Fixed to a shaft that turns at 100 rpm with up to 0.6 N m, this gear drives a sliding dog directly when a pool cleaner's track runs forward, and an idler gear at 90° when it runs in reverse. From the point where the axes cross, the shaft, 7.92 mm across with a flat 2.8 mm from its axis, has a clip at 13.8 mm and a bush with a 15 mm flange at 24.1 mm, and the idler has 24 teeth of module 1.5 on a 7 mm face and turns at the same speed. The dog has two opposite lugs between radii of 8.2 and 11.2 mm, 40° wide at their tips with flanks that lean by 20°; engaged, its tips stand at 9.75 mm and its body at 7.25 mm, and released, its tips stand at 4.75 mm. It works in pool water without grease; 40,000 a year.

Equal speeds at 90° call for 24 teeth on a 45° cone. In reverse they carry 0.6 N m / 15.5 mm = 39 N at mid-face, about 12 MPa at the root. Acetal takes that and runs wet, and moulding forms teeth and lugs in one shot.

Two lugs on the front match the dog's radii and 20° flanks, whose lean helps the dog slide out under load. Their tips stand at 7.55 mm. That gives 2.2 mm of overlap when engaged, leaves 0.3 mm to the dog's body, and clears the released dog by 2.8 mm.

The hub runs from 14 to 24 mm. It fits between clip and bush with 0.2 and 0.1 mm to spare, and has a D bore for the shaft's flat. Behind the teeth the gear is hollowed to a 3 mm web.

A 2.5 mm pip on the web, 10 mm from the axis, takes the gate. It lies outside the bush's flange, so a gate mark can't rub there.

CAD program (CadQuery, mm):

```python
"""Forward mitre gear."""

import math
import cadquery as cq

DRAFT = 0.6
LEAD_IN = 0.4
COARSE = 1.5
MITRE_TEETH = 24
GEAR_HUB_D = 12.5
SHAFT_BORE = 8
SHAFT_FLAT = 2.8
MITRE_R = COARSE * MITRE_TEETH / 2
MITRE_FACE = 7
MITRE_FRONT = 14
MITRE_BACK = 24
GATE_PIP_R, GATE_PIP_D = 10, 2.5  # a pip on each mitre gear's web takes the gate, outside the bush's flange
MITRE_LUG_TIP = 7.55
LUG_R, LUG_WIDE, LUG_ARC, LUG_RELEASE = 11.2, 3, 40, 20
LUG_LEAD = math.degrees(math.tan(math.radians(LUG_RELEASE)) / (LUG_R - LUG_WIDE / 2))  # degrees that a flank leans in each mm


def lean(height, angle=DRAFT):
    return abs(height) * math.tan(math.radians(angle))


def polar(r, angle):
    return r * math.cos(math.radians(angle)), r * math.sin(math.radians(angle))


def section_of(*points):
    """A half section (radius, z) to revolve about z."""
    return cq.Workplane("XZ").polyline(points).close()


def post(x, y, d, root, tip, angle=DRAFT):
    """A drafted boss along z: d across at its tip, wider at its root."""
    return cq.Workplane(obj=cq.Solid.makeCone(d / 2 + lean(tip - root, angle), d / 2, tip - root, cq.Vector(x, y, root), cq.Vector(0, 0, 1)))


def bore(d, mouth, end, flat):
    """A D bore with a lead-in at each open end."""
    wall = [(LEAD_IN, mouth), (0, mouth - LEAD_IN), (0, end + LEAD_IN), (LEAD_IN, end)]
    hole = section_of((0, mouth), *[(d / 2 + grow, z) for grow, z in wall], (0, end)).revolve(360, (0, 0, 0), (0, 1, 0))
    return hole.cut(section_of((d, mouth), *[(flat + grow, z) for grow, z in wall], (d, end)).extrude(d, both=True))


def gear_outline(module, teeth, z, tip=1.0, root=1.25, backlash=0.3):
    """Involute teeth of a mitre gear's back cone, drawn in toward the apex to height z."""
    stretch = math.sqrt(2)
    pitch = module * teeth / 2 * stretch
    base, low, high = pitch * math.cos(math.radians(20)), pitch - root * module, pitch + tip * module

    def involute(r):
        pressure = math.acos(min(base / r, 1))
        return math.tan(pressure) - pressure

    def point(r, k, flank):
        half = math.degrees((math.pi * module - backlash) / (4 * pitch) + involute(pitch) - involute(r)) * stretch
        return polar(z * r / (2 * pitch - r), 360 * k / teeth + flank * half)

    middle = (2 * base + high) / 3
    outline = cq.Workplane(origin=(0, 0, z)).moveTo(*point(base, 0, -1))
    for k in range(teeth):
        outline = (
            outline.threePointArc(point(middle, k, -1), point(high, k, -1))
            .lineTo(*point(high, k, 1))
            .threePointArc(point(middle, k, 1), point(base, k, 1))
            .lineTo(*point(low, k, 1))
            .lineTo(*point(low, k + 1, -1))
        )
        if k < teeth - 1:
            outline = outline.lineTo(*point(base, k + 1, -1))
    return outline.close().val()


def lug(root, tip, middle):
    """A dog tooth. The load on its leaning flanks offsets its own friction, so that under 6 N shift the dog even at the shaft's full 0.6 N m."""
    def outline(z):
        half, grow = LUG_ARC / 2 + LUG_LEAD * abs(z - tip), lean(z - tip)
        outer, inner = ([polar(r, middle + way * half) for way in (-1, 0, 1)] for r in (LUG_R + grow, LUG_R - LUG_WIDE - grow))
        return (
            cq.Workplane(origin=(0, 0, z))
            .moveTo(*outer[0])
            .threePointArc(outer[1], outer[2])
            .lineTo(*inner[2])
            .threePointArc(inner[1], inner[0])
            .close()
            .val()
        )

    return cq.Workplane(obj=cq.Solid.makeLoft([outline(root), outline(tip)], True))


flat = SHAFT_FLAT + 0.04

rise, toe = COARSE * math.sqrt(0.5), 1 - MITRE_FACE / (MITRE_R * math.sqrt(2))
heel_tip, heel_root = cq.Vector(MITRE_R + rise, MITRE_R - rise), cq.Vector(MITRE_R - 1.25 * rise, MITRE_R + 1.25 * rise)
out = cq.Vector(0.3, -0.3)

teeth = cq.Workplane(obj=cq.Solid.makeLoft([gear_outline(COARSE, MITRE_TEETH, z) for z in (MITRE_R * toe - 2, MITRE_R + 3)], True))
blank = section_of(
    (0, MITRE_FRONT),
    (2 * MITRE_R * toe - MITRE_FRONT, MITRE_FRONT),
    heel_tip * toe + out,
    heel_tip + out,
    heel_root - out * 2,
    (heel_root.x - 2.4, heel_root.y + 0.6),
    (heel_root.x - 4.6, MITRE_FRONT + 3),
    (0, MITRE_FRONT + 3),
).revolve(360, (0, 0, 0), (0, 1, 0))

result = (
    teeth.intersect(blank)
    .union(post(0, 0, GEAR_HUB_D, MITRE_FRONT + 1, MITRE_BACK))
    .union(post(GATE_PIP_R, 0, GATE_PIP_D, MITRE_FRONT + 1, MITRE_BACK))
    .union(lug(MITRE_FRONT, MITRE_LUG_TIP, 90))
    .union(lug(MITRE_FRONT, MITRE_LUG_TIP, 270))
    .cut(bore(SHAFT_BORE, MITRE_BACK, MITRE_FRONT, flat))
)
```
